A panel-washing robot's body is an aluminium sheet channel, 342 mm wide inside with 3 mm bend radii, and its rear end must be closed from the floor (61 mm above the glass) to the rim at 203. Seen from behind, with x to the right of the middle and z above the glass, it carries a brush mount on M6 screws at x ±116, z 74 and 100 (11 kg, its centre at most 222 out); shields on M5 at ±143 and ±161, z 103; M12 glands at ±152, z 74; a 22 mm socket at -135, 154, with M3 screws on a 25 square; a 22 mm sounder at -92, 162; a gauge with a 14 mm hexagon at 44, 162, its manifold on M5 at 21, 147 and 67, 177; and two lid beams on M4 at ±55, 194, with 380 N each. The lid's skirt hangs 0.6 outside it, down to z 189; water reaches both faces, and 200 are needed a year.

The wall has to seal the channel and carry a hanging brush, so I weld it in along floor and sides. Outside, the bead is ground flush: the lid's skirt passes it with 0.6 to spare, and the brush mount, which reaches down to z 60, lies across it at the floor. That calls for a weldable sheet: 5052, 3 mm thick like the channel. It is a flat laser-cut blank, 342 x 142, with its two lower corners rounded to 3 to lie in the bends.

The brush's weight gives 108 N x 0.222 m = 24 N m. Over screw rows 26 apart that is about 920 N a row, or 460 N a screw, and knocks come on top, so I don't rely on three turns of thread cut in soft sheet. The mount's M6 and the shields' M5 places are therefore 8.7 and 6.4 holes for press-in nuts, set from inside so that the screws pull them into the sheet.

The two beam screws lie behind the lid's skirt with only 0.6 to spare, so their holes are countersunk from outside. The sounder, gauge and socket share one hole size, 22.3.

The model, in CadQuery:

```python
"""Rear wall, seen from behind: x to the right of the middle, height above the glass along y, outer face on z = 0. ALARM_Y and MANIFOLD_Y count to the left."""

import cadquery as cq

CLEAR = {3: 3.4, 4: 4.5, 5: 5.5, 6: 6.6, 8: 8.5}
CLINCH = {3: (4.2, 6.3, 1.5), 5: (6.4, 8.7, 2), 6: (8.7, 11, 4)}  # hole, body, height
SINK = 2.24  # ISO 10642 head, in screw diameters
WALL = 3
TUB_Y = 174
TUB_LOW, TUB_TOP = 58, 203
FLOOR = TUB_LOW + WALL
BEARER_SCREW_Z = 194
SOCKET_Y, SOCKET_Z, SOCKET_HOLE, SOCKET_PITCH = -135, 154, 22, 25  # brush sockets
PANEL_HOLE = 22.3
ALARM_Y, ALARM_Z = 92, 162  # alarm sounder on the rear wall
GLAND_Y, GLAND_Z = 152, 74  # sensor cables
MANIFOLD_Y = -44
MANIFOLD_Z = 162
MANIFOLD_SCREWS = [(-23, -15), (23, 15)]
MOUNT_SCREWS = [(s * 116, z) for s in (1, -1) for z in (74, 100)]
WING_SCREWS = [(143, 103), (161, 103)]
PEDESTAL_SCREW_Y = 55


def corners(length, width):
    return [(a * length / 2, b * width / 2) for a in (1, -1) for b in (1, -1)]


def cross_wall(thickness):
    """The inside of the channel, across: its width along x, height above the glass along y."""
    return (
        cq.Workplane("XY")
        .moveTo(0, (FLOOR + TUB_TOP) / 2)
        .rect(2 * (TUB_Y - WALL), TUB_TOP - FLOOR)
        .extrude(thickness)
        .edges("|Z and <Y")
        .fillet(WALL)
    )


WALL_WING_SCREWS = [(s * y, z) for s in (1, -1) for y, z in WING_SCREWS]
SOCKET_SCREWS = [(SOCKET_Y + y, SOCKET_Z + z) for y, z in corners(SOCKET_PITCH, SOCKET_PITCH)]
GLANDS = [(s * GLAND_Y, GLAND_Z) for s in (1, -1)]
END_WALL_HOLES = [(MOUNT_SCREWS, CLINCH[6][0]), (WALL_WING_SCREWS, CLINCH[5][0]), (GLANDS, 12.3), ([(SOCKET_Y, SOCKET_Z)], SOCKET_HOLE + 0.3), (SOCKET_SCREWS, CLEAR[3])]
BEARER_SCREWS = [(s * PEDESTAL_SCREW_Y, BEARER_SCREW_Z) for s in (1, -1)]

wall = cross_wall(-WALL)  # seen from behind
water = [(x - MANIFOLD_Y, MANIFOLD_Z + z) for x, z in MANIFOLD_SCREWS]
for points, d in END_WALL_HOLES + [([(-ALARM_Y, ALARM_Z), (-MANIFOLD_Y, MANIFOLD_Z)], PANEL_HOLE), (water, CLEAR[5])]:
    wall = wall.pushPoints(points).hole(d)
wall = wall.pushPoints(BEARER_SCREWS).cskHole(CLEAR[4], SINK * 4, 90)

result = wall
```
